Wanted: the lid under a model servo's motor and circuit board, 50,000 a year. Sizes in millimetres from the centre of the lower seam, down negative.
- Case above: 40.8 × 20.1 outside; its recess is 39.6 × 18.9, with a seating face at z = +0.8.
- Four 2 mm screws at (±18.1, ±7.9) clamp the whole case from here. Heads are 3.8 across and 1.66 high, and bear at z = -4.14.
- Motor end, Ø16.4 at x = 9.75, dips to z = -1.6, its solder tags to -3.2.
- Board 16.8 wide, from x = -18.8 to 1.3, its two -x corners cut away to 2.4 from the screws' axes, underside at z = -2.8; a foam pad 13 × 16 × 2 must press it upward by being squeezed to 1.4.
- A lead grommet 6.0 wide sits across the seam at the -x end, its underside at z = -1.5.
- The servo goes through a 41.3 × 20.6 panel opening, tilted lead first, as the grommet stands 4.5 out of the case.
- Dust and light splashes.

- The squeezed pad fixes the depth: board at -2.8 less 1.4 of foam puts the inner floor at -4.2. With a 1.1 mm floor the cover is 5.3 mm deep.
- It is a tray in PA6-GF30, moulded in a straight-pull tool parted at the seam. Its sides lean in by 1°.
- A lip 39.5 × 18.8 × 0.8 mm enters the case with 0.05 mm of play a side. The lip takes the clamping, and its overlap hinders dust and splashes.
- The outline is 40.5 × 19.8 mm, slightly inside the case's, so the cover does not catch in the panel opening. Rounded lower edges and chamfered ends lead it in.
- Corner recesses take the screw heads, which still stand 0.5 mm proud, so the servo rests on them. Above each recess a corner post carries the head's force straight up to the seating face.
- The 1.1 mm side walls leave 17.6 mm inside, enough for the board and the motor's end.
- A 6 mm notch holds the grommet's lower half.

CAD program (CadQuery, mm):

```python
"""Bottom cover."""

import cadquery as cq

CASE_L = 40.8
CASE_W = 20.1
CASE_R = 1.2
LOWER_SEAM = 5.8  # above the floor
DRAFT = 1.0
LONG_DRAFT = 0.5
WALL = 1.1
INSIDE_R = 0.3
LIP_PLAY = 0.05
SCREW_X = 18.1
SCREW_Y = 7.9
SCREW_HOLE = 2.2
POST_R = 2.0
LAP_H = 0.8  # the cover's lip enters so far
SKIRT_T = 0.6
COVER_L = 40.5
COVER_W = 19.8
COVER_H = 5.3
COVER_R = 0.8
END_CHAMFER = 1.1
RECESS_R = 2.2
RECESS_WALL = 0.9
SCREW_HEAD = (3.8, 1.66)
RECESS_Z = SCREW_HEAD[1] - LOWER_SEAM  # the screw heads stand on the floor
FLOOR_Z = WALL - COVER_H
BREAK = 0.1
LEAD_IN = 0.3
NECK = (6.0, 2.6)  # the grommet's notch, half in the middle case and half in the cover
LEAD_Z = 5.6  # low, so that the servo tilts lead first into a panel cut-out of 41.3 x 20.6
SCREWS = [(sx * SCREW_X, sy * SCREW_Y) for sx in (-1, 1) for sy in (-1, 1)]


def level(z):
    return cq.Workplane("XY", origin=(0, 0, z))


def rounded(length, width, radius):
    return cq.Sketch().rect(length, width).vertices().fillet(radius).reset()


def corners(radius):
    """Four rounded squares, each with its inner corner around a screw."""
    return (
        cq.Sketch()
        .rarray(2 * (SCREW_X + radius), 2 * (SCREW_Y + radius), 2, 2)
        .face(rounded(4 * radius, 4 * radius, radius))
        .reset()
    )


def room(length, width, post_r, z):
    """The inside of a case part at height z, between its four screw posts."""
    outline = cq.Sketch().rect(length, width).face(corners(post_r), mode="s")
    return level(z).placeSketch(outline)


cover = (
    level(0)
    .placeSketch(rounded(COVER_L, COVER_W, CASE_R))
    .extrude(-COVER_H, taper=DRAFT)
    .faces("<Z")
    .edges()
    .fillet(COVER_R)
)
ends = (
    cq.Workplane("XZ")
    .pushPoints([(-COVER_L / 2, -COVER_H), (COVER_L / 2, -COVER_H)])
    .polygon(4, 2 * END_CHAMFER)
    .extrude(COVER_W, both=True)
)
cover = cover.cut(ends)

# the lip
lip = (
    level(0)
    .placeSketch(
        rounded(
            CASE_L - 2 * (SKIRT_T + LIP_PLAY),
            CASE_W - 2 * (SKIRT_T + LIP_PLAY),
            CASE_R - SKIRT_T,
        )
    )
    .extrude(LAP_H)
)
cover = cover.union(lip)

# the tray
step_z = RECESS_Z + RECESS_WALL
length, width = COVER_L - 2 * WALL, COVER_W - 2 * WALL
upper = room(length, width, POST_R, LAP_H).extrude(step_z - LAP_H, taper=LONG_DRAFT)
lower = (
    room(length - 2 * BREAK, width - 2 * BREAK, RECESS_R + RECESS_WALL, step_z)
    .extrude(FLOOR_Z - step_z, taper=DRAFT)
    .faces("<Z")
    .edges()
    .fillet(INSIDE_R)
)
cover = cover.cut(upper).cut(lower)
rim = cover.faces(">Z").val().innerWires()[0]
cover = cover.newObject(rim.Edges()).chamfer(LEAD_IN)  # leads the board in

recesses = level(RECESS_Z).placeSketch(corners(RECESS_R)).extrude(-COVER_H - RECESS_Z)
holes = (
    level(LAP_H)
    .pushPoints(SCREWS)
    .circle(SCREW_HOLE / 2 + LIP_PLAY)
    .extrude(RECESS_Z - LAP_H, taper=LONG_DRAFT)
)
# the grommet's notch
notch = (
    level(LAP_H)
    .center(-COVER_L / 2, 0)
    .rect(4 * WALL, NECK[0])
    .extrude(LEAD_Z - NECK[1] / 2 - LOWER_SEAM - LAP_H, taper=DRAFT)
)

result = cover.cut(recesses).cut(holes).cut(notch)
```
